- Closes the rear of a gauge case against dust and hose jets, and flies off rearward if the gauge bursts inside. Aim for release near 0.5 bar, with nothing to undo.
- Case, measured inward from its rear rim: bore 98 mm, flared to 99.4 over the first 2 mm. Four dimples stand 0.7 mm into the bore, 9.5 mm in, at 30, 120, 210 and 300° (270° is the bottom).
- Seal: O-ring 93 × 3 mm.
- At the bottom a 22 mm square post stands in the way from 11.7 mm inward, and the case has an opening from 8.75 mm inward. The seal must sit outside both.
- A building wall stands 22 mm behind the rim.
- It must come off and go back by hand for service.
- Yearly number 40,000; -40 to +60 °C.

At 0.5 bar the 98 mm bore gives 0.05 × 7,540 = 377 N, enough to push out a cover held only by friction and a snap. The release pressure is still to be tested.

The cover is one drawn cup of 0.5 mm 304 with rolled beads. Its groove has a 93 mm floor, so the O-ring is squeezed from 3 to 2.5 mm, or 17%. The front bead is 97.2 mm across, while the dimples' tips stand on a 96.6 mm circle: a catch of 0.3 mm.

The skirt enters 12.8 mm, until a sloped flange meets the rim. The closed cover stands 3.1 mm proud, so its rear face is about 16 mm behind the rim as it comes free, inside the 22 available. A notch 27 mm wide and 5.5 mm deep clears the post and ends short of the groove, and it leaves all four dimples something to catch. The rear face is crowned by 0.7 mm, so the thin sheet does not pop in and out.

CAD program (OpenSCAD, mm):

```openscad
// Blow-out back. Z runs rearward from the skirt's front edge, which lies 12.8 mm inside the case's rim when closed.
// The back's radii are to the middle of its sheet; -Y is the bottom.

$fn = 144;

CASE_R = 50;
BACK_T = 0.5;
BACK_BEND_R = 0.8;
BACK_H = 15.7;
BACK_CROWN = 0.7;
BACK_FLAT_R = 30;
BEAD_R = 48.7;
BEAD_H = 1.4;
DETENT_R = 46.8;
DETENT_H = 3.2;
SKIRT_R = 47.5;
LAND_R = 48.5;
FLANGE_R = 49.7;
FLANGE_H = 12;
ORING_BORE = 93;
ORING_H = 8.6;
GROOVE_W = 4.5;
NOTCH_W = 27;
NOTCH_DEPTH = 5.5;

BEND_STEP = 15; // largest angle of a facet in a bend

function heading(a, b) = atan2(b[1] - a[1], b[0] - a[0]);
function normal(angle) = [-sin(angle), cos(angle)];

// The bend at p between a and b, moved by d to the left of the middle line
function bend(a, p, b, r, d) =
    let (
        start = heading(a, p),
        turn = (heading(p, b) - start + 540) % 360 - 180,
        side = sign(turn),
        centre = p - r * tan(abs(turn) / 2) * [cos(start), sin(start)] + side * r * normal(start),
        steps = ceil(abs(turn) / BEND_STEP)
    )
    [for (i = [0:steps]) centre - (side * r - d) * normal(start + turn * i / steps)];

// One face of the sheet, at d to the left of the middle line
function sheet_side(pts, r, d) =
    let (n = len(pts))
    concat(
        [pts[0] + d * normal(heading(pts[0], pts[1]))],
        [for (i = [1:n - 2]) each bend(pts[i - 1], pts[i], pts[i + 1], r, d)],
        [pts[n - 1] + d * normal(heading(pts[n - 2], pts[n - 1]))]
    );

function reversed(pts) = [for (i = [len(pts) - 1:-1:0]) pts[i]];

// A shell of the back's sheet, revolved from the corners of its middle line.
module back_shell(corners) {
    line = concat(corners, [[BACK_FLAT_R, BACK_H], [0, BACK_H]]);
    rotate_extrude()
        polygon(concat(
            sheet_side(line, BACK_BEND_R, BACK_T / 2),
            reversed(sheet_side(line, BACK_BEND_R, -BACK_T / 2))
        ));
}

groove_r = (ORING_BORE - BACK_T) / 2;
front = ORING_H - GROOVE_W / 2;
rear = ORING_H + GROOVE_W / 2;

difference() {
    back_shell([
        [SKIRT_R, BEAD_H + SKIRT_R - BEAD_R], [BEAD_R, BEAD_H],
        [DETENT_R, DETENT_H], [LAND_R, DETENT_H + LAND_R - DETENT_R],
        [LAND_R, front], [groove_r, front], [groove_r, rear], [LAND_R, rear],
        [LAND_R, FLANGE_H], [FLANGE_R, FLANGE_H + FLANGE_R - LAND_R],
        [FLANGE_R, BACK_H - BACK_CROWN]
    ]);

    // The notch clears the post
    rotate([90, 0, 0])
        linear_extrude(CASE_R)
            offset(r = BACK_T)
                square([NOTCH_W - 2 * BACK_T, 2 * NOTCH_DEPTH - 2 * BACK_T], center = true);
}
```
